This is the upright member of a swinging arm that carries a control console, and the console's cable runs inside it.

Heights are from the underside of the lower bearing lug.
- Two plain bearings, bore 76.5 mm: one from 0 to 25 mm, the other from 290 to 315 mm.
- A solid clamp ring, bore 76.4 mm and held by one M8 set screw, sits from −24 to 0 mm. Below it a rubber cap needs 10 mm of free end.
- A friction clamp grips the part from 25 to 45 mm, and a steel stop plate, bore 76.2 mm, is welded round it from 315 to 325 mm.
- A level boom, tube 76.1 × 4 mm, joins at the top with its axis at 430 mm. The corner must let the cable through.
- Cable: 12 mm, entering from below.
- Load: 182 N m from the arm's own weight, and as much again when someone leans on the console.
- It swings 100° by hand.
- Two a year, indoors.

A round tube is shaft and cable duct in one. The bearings ask for 76.1 mm outside, and the boom is of the same size, so both can be sawn from one length of S235 tube with a 4 mm wall.

- Its top is cut at 45°. The boom has the same cut, so the two ovals match, weld all round and leave the full bore open at the corner for the cable.
- Its lower end is square and lies at −75 mm. That leaves 51 mm below the clamp ring for the rubber cap and for a hand to guide the cable in. The length on the axis is 505 mm.
- The full 364 N m on a section modulus of 15,500 mm³ gives 23.5 MPa. The bearings, 290 mm apart, each take about 1.3 kN from it.

No machining is needed if the tube measures under 76.2 mm outside, all round. The bearings leave it 0.4 mm and the clamp ring 0.3 mm, but the stop plate only 0.1 mm. Ordinary tube may be 0.76 mm over size and precision tube some 0.3 mm, so neither is sold to that limit. The tube is measured first, and one that is too big is turned down to 76.1 mm from its lower end up to 330 mm, which leaves the corner as it was. That takes at most 0.4 mm off the wall and raises the stress to about 25.5 MPa.

The part in CadQuery (millimetres):

```python
"""Arm pivot, upright along z, with the boom toward +x.

The origin is halfway along its axis, 177.5 mm above the underside of the lower bearing lug.
"""

import cadquery as cq

ARM_PIPE = (76.1, 4)
PIVOT_L = 505


def pipe(d, wall, length):
    return cq.Workplane("XY").circle(d / 2).circle(d / 2 - wall).extrude(length / 2, both=True)


def make_arm_pivot():
    d, wall = ARM_PIPE
    end = PIVOT_L / 2
    # Side view of the bar: square at the bottom, mitred at 45 degrees at the top
    side_view = (
        cq.Workplane("XZ")
        .polyline([(-d, -end), (d, -end), (d, end - d), (-d, end + d)])
        .close()
        .extrude(d, both=True)
    )
    return pipe(d, wall, PIVOT_L + 100).intersect(side_view)


result = make_arm_pivot()
```
